The rear ball castor of a small indoor robot is sprung. This part holds the castor and slides up and down with it.

Requirements, with heights from the face on which the castor's rim seats:

- Castor: a cup 24 mm across and 12 mm high, above a rim 31 mm across. It has no screw holes.
- Guide: a plastic bore of 28.3 mm, whose lower end is at height 11 when the robot stands. The part moves 11 mm up and 3 mm down from there, and must stay guided over at least 8 mm.
- A shoulder screw, 8 mm with an M6 thread 11 mm long, enters from above on the axis. Its shoulder and a spring of 13.5 mm outside diameter stand on the part's top.
- Load: up to 36 N upwards through the ball.
- 300 a year.

Everything here is round and on one axis, so it is turned, from 6061 aluminium, which holds an M6 thread and slides well in plastic.

The outside is 28 mm, 0.3 under the bore. From below, a socket of 24.1 by 12.3 takes the castor's cup. The 0.1 is room for adhesive, since the castor has no screws, and the extra depth makes the rim seat before the cup touches. The wall round the socket is 1.95 mm. The 36 N goes through the rim into the end face and, at the upper stop, into the guide, so the adhesive only has to keep the castor from falling out.

Above the socket, 11.7 mm of solid metal takes the 11 mm thread. That makes the part 24 mm long, and with the plunger 3 mm down, 10 mm is still in the guide. The flat top is the seat for shoulder and spring. The outer edges and the socket's mouth have 0.5 chamfers.

The part in build123d (millimetres):

```python
"""Castor plunger. The castor's rim seats on z = 0; the socket takes its 24 mm cup."""

from build123d import *

GLUE_PLAY = 0.1
HUB_CHAMFER = 0.5
CASTOR_CUP = 24
CASTOR_UP = 12
PLUNGER_D, PLUNGER_L, PLUNGER_SOCKET = 28, 24, CASTOR_UP + 0.3
SHOULDER_THREAD = 6

c, outside, socket = HUB_CHAMFER, PLUNGER_D / 2, (CASTOR_CUP + GLUE_PLAY) / 2
with BuildPart() as plunger:
    with BuildSketch(Plane.XZ):
        Polygon((socket + c, 0), (outside - c, 0), (outside, c), (outside, PLUNGER_L - c), (outside - c, PLUNGER_L), (SHOULDER_THREAD / 2, PLUNGER_L),
                (SHOULDER_THREAD / 2, PLUNGER_SOCKET), (socket, PLUNGER_SOCKET), (socket, c), align=None)
    revolve(axis=Axis.Z)

result = plunger.part
```
